A small camera cradle tilts between two upright walls in a quadcopter's nose; this part is one of them, fits either side, and is needed 6,000 times a year. Measured from the pivot, the floor is 13 mm below and the lid 17 mm above. The floor, 3 mm thick, has a slot 19.6 x 2.4 mm centred 9 mm aft, and the lid, 2 mm thick, one of 7.6 x 2.4 mm centred 19 mm aft. The cradle turns on a 7 mm axle. Its M3 clamp screw, 8.5 mm from the pivot, starts directly aft and swings 40 degrees downward, where it must stop. An M3 screw from outside holds the wall 15.5 mm aft and 8 mm below the pivot. Other parts leave room from 5.7 mm ahead to 22.8 mm aft. The clamp must hold about 0.1 N m.

The slots are 2.4 mm wide, so a 2 mm plate drops in with a little play. I rout it from phenolic laminate, whose flat faces suit a friction clamp. Two tabs place it, 18 mm long below and 6 mm above, each 0.3 mm shorter than the plate it enters so that nothing stands proud. Small round reliefs beside the tabs let the plate's edges sit flat on floor and lid.

The axle runs in a 7.4 mm hole. Around it a curved slot, 3.2 mm wide, guides the clamp screw through its 40 degrees, and the ends of the slot are the stops. Between hole and slot 3.2 mm of material remains. One screw clamped with 50 N holds 50 x 0.15 x 8.5 mm = 0.06 N m, so the two sides together pass 0.1 N m.

A 4.2 mm hole takes a press nut for the outside screw. All the features run straight through, so the same plate serves left and right.

The model, in build123d:

```python
"""Camera plate. Lies flat about the pivot, x toward the tail and y up; its tabs place it, a screw holds it, and the ends of its curved slot are the tilt's stops."""

from build123d import *

BOTTOM_T = 3
M3_CLEAR = 3.2
M3, M4 = 3, 4
PRESS_NUT_HOLE = {M3: 4.2, M4: 5.4}  # shanks of the press nuts
NOSE_BAY_H = 30
NOSE_COVER_T = 2
MOUNT_SCREW = (-113.5, 5)  # the outside screw: its place along the quadcopter, positive toward the tail like all _Y, _FROM and _TO values here, and its height over the floor
PIVOT_Y, PIVOT_H = -129, 13  # at full tilt a lens 10 ahead of it still reaches the face of the nose
PIVOT_D, PIVOT_PLAY = 7, 0.4
TILT = 40
TILT_R = 8.5  # pivot to clamp screw
CAMERA_PLATE_T = 2
CAMERA_PLATE_FROM, CAMERA_PLATE_TO = -134.3, -107
FLOOR_TAB_Y, FLOOR_TAB_L = -120, 18
ROOF_TAB_Y, ROOF_TAB_L = -110, 6
TAB_SHORT = 0.3
RELIEF_R = 1

front, back = CAMERA_PLATE_FROM - PIVOT_Y, CAMERA_PLATE_TO - PIVOT_Y
floor, roof = -PIVOT_H, NOSE_BAY_H - PIVOT_H
floor_tab, roof_tab = FLOOR_TAB_Y - PIVOT_Y, ROOF_TAB_Y - PIVOT_Y
with BuildPart() as plate:
    with BuildSketch():
        with Locations((front, floor)):
            Rectangle(back - front, NOSE_BAY_H, align=Align.MIN)
        with Locations((floor_tab, floor)):
            Rectangle(FLOOR_TAB_L, BOTTOM_T - TAB_SHORT, align=(Align.CENTER, Align.MAX))
        with Locations((roof_tab, roof)):
            Rectangle(ROOF_TAB_L, NOSE_COVER_T - TAB_SHORT, align=(Align.CENTER, Align.MIN))
        reach = FLOOR_TAB_L / 2 + RELIEF_R
        with Locations((floor_tab - reach, floor), (floor_tab + reach, floor), (roof_tab - ROOF_TAB_L / 2 - RELIEF_R, roof)):
            Circle(RELIEF_R, mode=Mode.SUBTRACT)
        with BuildLine(mode=Mode.PRIVATE):
            sweep_of_screw = CenterArc((0, 0), TILT_R, -TILT, TILT)
        SlotArc(sweep_of_screw, M3_CLEAR, mode=Mode.SUBTRACT)
    extrude(amount=CAMERA_PLATE_T)
    Hole((PIVOT_D + PIVOT_PLAY) / 2)
    with Locations((MOUNT_SCREW[0] - PIVOT_Y, MOUNT_SCREW[1] - PIVOT_H)):
        Hole(PRESS_NUT_HOLE[M3] / 2)

result = plate.part
```
